- One cover closes both cylinders at the rear of a pneumatic swivel unit and takes its two air valves.
- Datum: midway between the cylinders on the housing's end face, x across, z outward.
- Cylinder mouths Ø52 at x ±38, each to be sealed with a 48 × 2 O-ring. The cover may reach 6 mm into them.
- Housing threads: M5, 11 deep, at x −52, 0 and 52, y ±28.
- Valves: G1/4 with a 9 mm long thread, one on each cylinder axis, blowing straight in.
- Two plug heads, Ø14, stand on the same face at x −68, y ±32 and must stay free. The face is 152 × 80.
- Pressure to 8 bar, in one cylinder at a time. Coolant and chips outside.
- Quantity: 800 a year.

At 8 bar one mouth pushes with 2,124 mm² × 0.8 MPa = 1,700 N. The two screws beyond that cylinder take most of it, about 620 N each, which is light for M5.

The cover is milled from 6061 plate in two set-ups and hard anodised. The plate body is 134 × 70 × 12 mm. Its corners are cut off by 13 mm, which leaves 0.8 mm to the plug heads.

Two spigots, Ø51.92 and 6 mm long, centre it and carry the O-rings, so the seals work radially and don't depend on screw tension. The G1/4 threads run 11 mm deep for a 9 mm valve, and their drillings go on through the spigots into the chambers. Counterbores of 5.5 mm sink the M5 heads and leave 6.5 mm under them.

The part in OpenSCAD (millimetres):

```openscad
// End cover.

$fn = 96;
eps = 0.01;

BORE_X = 38;  // from the datum to each cylinder's axis
G_QUARTER = [13.157, 1.337, 11.8];
M5_CLEAR = 5.5;
LEAD_IN = 0.6;
RELIEF_D = 52;
O_GROOVE_W = 2.6;
SPIGOT_PLAY = 0.08;  // play on the diameter
SPIGOT_L = 6;
SPIGOT_GLAND = 1.6;  // gland from the mouth's wall to the groove's floor
SPIGOT_GROOVE_Z = -4.2;
LID_W = 134;
LID_H = 70;
LID_T = 12;
LID_CORNER = 13;
LID_CHAMFER = 0.6;
LID_SCREWS = [for (x = [-52, 0, 52], y = [-28, 28]) [x, y]];
LID_CBORE = 9.5;
LID_CBORE_DEPTH = 5.5;
THROTTLE_TAP = 11;

// A turned piece's half section from [diameter, z] corners.
module half_section(points) {
    polygon([for (p = points) [p[0] / 2, p[1]]]);
}

// The room of a stepped hole below z = 0: [diameter, depth] steps.
module drilled(steps) {
    for (step = steps)
        translate([0, 0, -step[1]])
            cylinder(d = step[0], h = step[1] + eps);
}

module tapped(thread, tap_depth, drill_depth) {
    drilled([[thread[0], tap_depth], [thread[2], drill_depth]]);
}

// The four corners of a groove from z to z + width, in a face of diameter d.
function groove(d, floor_d, z, width) =
    [[d, z], [floor_d, z], [floor_d, z + width], [d, z + width]];

// A cover's spigot with its O-ring groove, for a bore of this size.
module spigot(bore) {
    d = bore - SPIGOT_PLAY;
    rotate_extrude()
        half_section(concat(
            [[0, -SPIGOT_L], [d - 2 * LEAD_IN, -SPIGOT_L], [d, LEAD_IN - SPIGOT_L]],
            groove(d, bore - 2 * SPIGOT_GLAND, SPIGOT_GROOVE_Z, O_GROOVE_W),
            [[d, eps], [0, eps]]
        ));
}

module lid_outline() {
    x = LID_W / 2;
    y = LID_H / 2;
    half = [[x - LID_CORNER, -y], [x, LID_CORNER - y], [x, y - LID_CORNER], [x - LID_CORNER, y]];
    polygon(concat(half, [for (p = half) -p]));
}

module lid() {
    hull() {
        linear_extrude(LID_T - LID_CHAMFER)
            lid_outline();
        linear_extrude(LID_T)
            offset(delta = -LID_CHAMFER)
                lid_outline();
    }
}

difference() {
    union() {
        lid();
        for (x = [-BORE_X, BORE_X])
            translate([x, 0, 0])
                spigot(RELIEF_D);
    }
    for (x = [-BORE_X, BORE_X])
        translate([x, 0, LID_T])
            tapped(G_QUARTER, THROTTLE_TAP, LID_T + SPIGOT_L + eps);
    for (p = LID_SCREWS)
        translate([p[0], p[1], LID_T])
            drilled([[LID_CBORE, LID_CBORE_DEPTH], [M5_CLEAR, LID_T + eps]]);
}
```
